A belt pulley runs on its own bearings in a robot's wrist, and this part carries only its torque into the reducer below it: 25 N m at peak, reversing. The reducer's input has a splined socket, 18 involute teeth of module 1 with a pressure angle of 20 degrees and 28 mm deep, with an M6 thread in its floor; the pulley has the same spline in a web that lies from 74.5 to 80.5 mm above that floor. In between, the part passes a fixed ring with a 24 mm bore. A 30 mm washer on its outer end must keep the pulley from coming off without clamping it. The room is dry, behind a cover, and 900 are needed each year.

Both neighbours have the same 18-tooth spline, so the simplest shaft is splined from end to end. It is 20 mm bright C45 bar, faced, drilled and hobbed right through. The hob never has to stop against a shoulder, so there is no run-out groove to weaken it.

It is 81 mm long. Standing on the socket's floor, it ends 0.5 mm above the pulley, so the washer bears on the shaft and the pulley stays free on its bearings. A 6.6 mm hole lets one long M6 screw pass through to the thread in the floor and hold washer and shaft together.

The pulley's web is the shortest grip, 6 mm. There 25 N m press the teeth with about 13 MPa. At the tooth roots, 15.5 mm across, the torsion is about 35 MPa. In the 24 mm ring it has 2 mm of air all round.

The model, in build123d:

```python
"""A5 stub shaft. Z runs up its axis, and the floor of the reducer's socket lies at z = 64."""

import math
from collections import namedtuple
from build123d import *

LEAD_IN = 0.5
CLEAR = {3: 3.4, 4: 4.5, 5: 5.5, 6: 6.6, 8: 9, 10: 11, 12: 13.5, 16: 17.5, 20: 22}
every = lambda n, start=0: tuple(start + 360 * k / n for k in range(n))
PULLEY_W = 22
A6_SPLINE = 18
BELT_Z = 123
ADD, CUT = Mode.ADD, Mode.SUBTRACT


def polar(radius, angle, about=(0, 0)):
    return about[0] + radius * math.cos(math.radians(angle)), about[1] + radius * math.sin(math.radians(angle))


def box(u0, u1, v0, v1, radius=0):
    return [(u0, v0, radius), (u1, v0, radius), (u1, v1, radius), (u0, v1, radius)]


def outline(corners):
    """A sketch through corners (x, y), or (x, y, radius) where they are rounded."""
    if sum(a[0] * b[1] - a[1] * b[0] for a, b in zip(corners, [*corners[1:], corners[0]])) < 0:
        corners = corners[::-1]  # counter-clockwise
    points, runs = [Vector(c[0], c[1]) for c in corners], []
    for k, (corner, p) in enumerate(zip(corners, points)):
        back, on = (points[k - 1] - p).normalized(), (points[(k + 1) % len(points)] - p).normalized()
        half, radius = math.radians(back.get_angle(on)) / 2, corner[2] if len(corner) > 2 else 0
        leg = radius / math.tan(half) if radius else 0
        runs.append((p + back * leg, p + (back + on).normalized() * radius * (1 / math.sin(half) - 1), p + on * leg) if radius else (p, None, p))
    edges = []
    for (start, middle, end), (following, _, _) in zip(runs, runs[1:] + runs[:1]):
        if middle is not None:
            edges.append(Edge.make_three_point_arc(start, middle, end))
        if (following - end).length > 1e-6:
            edges.append(Edge.make_line(end, following))
    face = Face(Wire(edges))
    return face if face.normal_at().Z > 0 else -face


def spin(corners, on=Plane.XY, mode=ADD):
    """Revolves a half section of (radius, height) about a work plane's normal."""
    revolve(on * (Plane.XZ * outline(corners)), Axis(on.origin, on.z_dir), mode=mode)


def rod(d, z0, z1, on=Plane.XY, mode=ADD):
    spin(box(0, d / 2, z0, z1), on, mode)


def steps(start, *runs):
    """A turned contour of (radius, z) from runs of (diameter, up to z); its ends are chamfered by turned()."""
    points = []
    for d, z in runs:
        points += [(d / 2, start), (d / 2, z)]
        start = z
    return points


def chamfered(contour, sign):
    """Breaks the ends and the outer corners of a contour; sign is 1 outside and -1 in a bore."""
    (r0, z0), (r1, z1), c = contour[0], contour[-1], LEAD_IN
    points = [(r0 - sign * c, z0), (r0, z0 + c)] if contour[1][0] == r0 else [(r0, z0)]
    for (ra, za), (r, z), (rb, zb) in zip(contour, contour[1:], contour[2:]):
        if za == z and r == rb and sign * (r - ra) > 2 * c:
            points += [(r - sign * c, z), (r, z + c)]
        elif zb == z and r == ra and sign * (r - rb) > 2 * c and z - za > 2 * c:
            points += [(r, z - c), (r - sign * c, z)]
        else:
            points.append((r, z))
    return points + [(r1, z1 - c), (r1 - sign * c, z1)]


Turned = namedtuple("Turned", "outside inside grooves undercuts", defaults=(None, (), ()))  # grooves outside and undercuts inside: (diameter, from, to)


def turned(shape, on=Plane.XY):
    """Revolves a turned piece, and cuts its bore and its grooves."""
    (_, z0), (_, z1) = shape.outside[0], shape.outside[-1]
    spin([(0, z0), *chamfered(shape.outside, 1), (0, z1)], on)
    if shape.inside:
        spin([(0, shape.inside[0][1]), *bore_contour(shape), (0, shape.inside[-1][1])], on, CUT)
    for d, start, end in shape.grooves:
        spin(box(d / 2, d / 2 + 8, start, end), on, CUT)
    for d, start, end in shape.undercuts:
        rod(d, start, end, on, CUT)


def bore_contour(shape):
    """A bore with its lead-ins; a blind end has none."""
    points = chamfered(shape.inside, -1)
    if shape.inside[0][1] > shape.outside[0][1]:
        points[:2] = [shape.inside[0]]
    if shape.inside[-1][1] < shape.outside[-1][1]:
        points[-2:] = [shape.inside[-1]]
    return points


def half_tooth(teeth, module, radius, backlash):
    """Half the angle that an involute tooth takes at a radius, when it is thinned by the backlash."""
    involute = lambda a: math.tan(a) - a
    base = module * teeth / 2 * math.cos(math.radians(20))
    return (math.pi / 2 - backlash / module) / teeth + involute(math.radians(20)) - involute(math.acos(min(base / radius, 1)))


def toothed(teeth, module, radii, backlash, first=0):
    """The outline of a wheel with its first tooth so far from +X, its flanks through the radii from root to tip."""
    flank = [(r, math.degrees(half_tooth(teeth, module, r, backlash))) for r in radii]
    return [polar(r, middle + a) for middle in every(teeth, first) for r, a in [(r, -a) for r, a in flank] + flank[::-1]]


def spline(teeth):
    return toothed(teeth, 1, [teeth / 2 + h for h in (-1.25, -0.4, 0.3, 1)], 0)


def cut_teeth(shape, over, z0, z1):
    """Leaves only a toothed outline between z0 and z1."""
    extrude(Plane.XY.offset(z0) * Face(Wire.make_circle(over / 2), [outline(shape).outer_wire()]), amount=z1 - z0, dir=(0, 0, 1), mode=CUT)


STUB_START, STUB_END = 64, BELT_Z + PULLEY_W
STUB = Turned(steps(STUB_START, (A6_SPLINE + 2, STUB_END)), steps(STUB_START, (CLEAR[6], STUB_END)))

with BuildPart() as shaft:
    turned(STUB)
    cut_teeth(spline(A6_SPLINE), 26, STUB_START, STUB_END)

result = shaft.part
```
